- Job: gives a suction pool cleaner lift at the tail, against the wheel drive, which presses the tail down. Net lift under water at least 1.2 N, centred 70 to 80 mm behind the wheel axis.
- Datum: wheel axis, y to the rear, z up, x from the middle.
- Pocket below z = 0: side ribs at x = ±56, front wall at y = 57.3, rear wall at about y = 95, floor at z = -21.5.
- Above z = 0 a cover closes the room at z = 30.5. Its rear wall slopes in from y = 94 to 91. The part in front overhangs the front wall here: across x = ±34 its foot reaches back to y = 58.2 at z = 0.
- A spring clip for the part in front stands in the pocket: x = ±8, back to y = 67, up to z = 8.5. A lip beside it spans x = ±9. Neither may be touched.
- Must not rattle, and must lift out by hand.
- Chlorinated water, a few metres deep, for years.
- 20,000 a year.

The lift decides the size, so the block fills the pocket: 112 mm wide, 34 mm fore and aft and 52 mm high. Less its notches and drafts, that is about 146 cm³, or 1.43 N of displaced water, of which the foam's own weight takes a little.

Closed-cell foam is moulded to shape. It cannot flood as a hollow float would if its seam leaked, and it needs no joining step. It must be a stiff foam: 3 m of water press with 0.03 MPa, which can shrink a soft one by nearly a quarter and leave only about 1.0 N. Expanded polypropylene of 60 g/l takes some 0.25 MPa before it gives way. The block then weighs 9 g and keeps a net lift of about 1.3 N.

The block is widest at z = 0, where the mould parts. It tapers 2° downward, which lets it drop into the pocket, and 5° upward to follow the cover. It is just as high as the room, so floor and cover do not squeeze it. Under water its own lift presses it against the cover, so it needs no fastener and does not rattle. Out of the water it can shift by a millimetre or so, which a foam block of 9 g does quietly.

A notch 46 mm wide and 12 mm deep runs down the whole front face and ends at y = 70.5, more than 3 mm behind the clip. Two smaller scallops flank it in the upper part. Top and bottom edges are rounded 3 mm.

The front face starts at y = 58.5, 0.3 mm behind the foot of the part in front. Flush with the pocket's front wall, at y = 57.3, it would run up to 0.9 mm into that foot, on both sides of the notch. The 1.2 mm cost 0.06 N, and the net lift of about 1.3 N is still enough.

The model, in CadQuery:

```python
"""Float. It lightens the cleaner under water, and lifts the tail against the drive's reaction."""

from math import copysign, radians, tan
import cadquery as cq

FLOAT_HALF, FLOAT_Y, FLOAT_Z = 56, (58.5, 92.5), (-21.5, 30.5)  # its front clears the foot of the part in front, at y = 58.2
SCALLOP_X, SCALLOP_HALF, SCALLOP_DEPTH, SCALLOP_FLOOR, CLIP_NOTCH_HALF = 39, 7, 12, 2, 23  # in the float's front


def slope(length, draft):
    return abs(length) * tan(radians(draft))


def oblong(width, depth, radius):
    return cq.Sketch().rect(width, depth).vertices().fillet(radius)


def prism(center, width, depth, radius, start, end, draft):
    """A rounded oblong drawn from start to end along z; draft narrows it on the way."""
    by = slope(end - start, draft)
    first = oblong(width, depth, radius)
    last = oblong(width - 2 * by, depth - 2 * by, radius - by)
    return (
        cq.Workplane("XY", origin=(*center, start))
        .placeSketch(first, last.moved(cq.Location(cq.Vector(0, 0, end - start))))
        .loft(ruled=True)
    )


plan = ((0, sum(FLOAT_Y) / 2), 2 * FLOAT_HALF, FLOAT_Y[1] - FLOAT_Y[0], 6)
block = prism(*plan, 0, FLOAT_Z[0], 2).union(prism(*plan, 0, FLOAT_Z[1], 5))
block = block.faces(">Z").edges().fillet(3)
block = block.faces("<Z").edges().fillet(3)

for x in (-SCALLOP_X, SCALLOP_X):
    block = block.cut(prism((x, FLOAT_Y[0]), 2 * SCALLOP_HALF, 2 * SCALLOP_DEPTH, 5, SCALLOP_FLOOR, FLOAT_Z[1] + 1, -2))
for end in FLOAT_Z:
    block = block.cut(prism((0, FLOAT_Y[0]), 2 * CLIP_NOTCH_HALF, 2 * SCALLOP_DEPTH, 5, 0, end + copysign(1, end), -2))

result = block
```
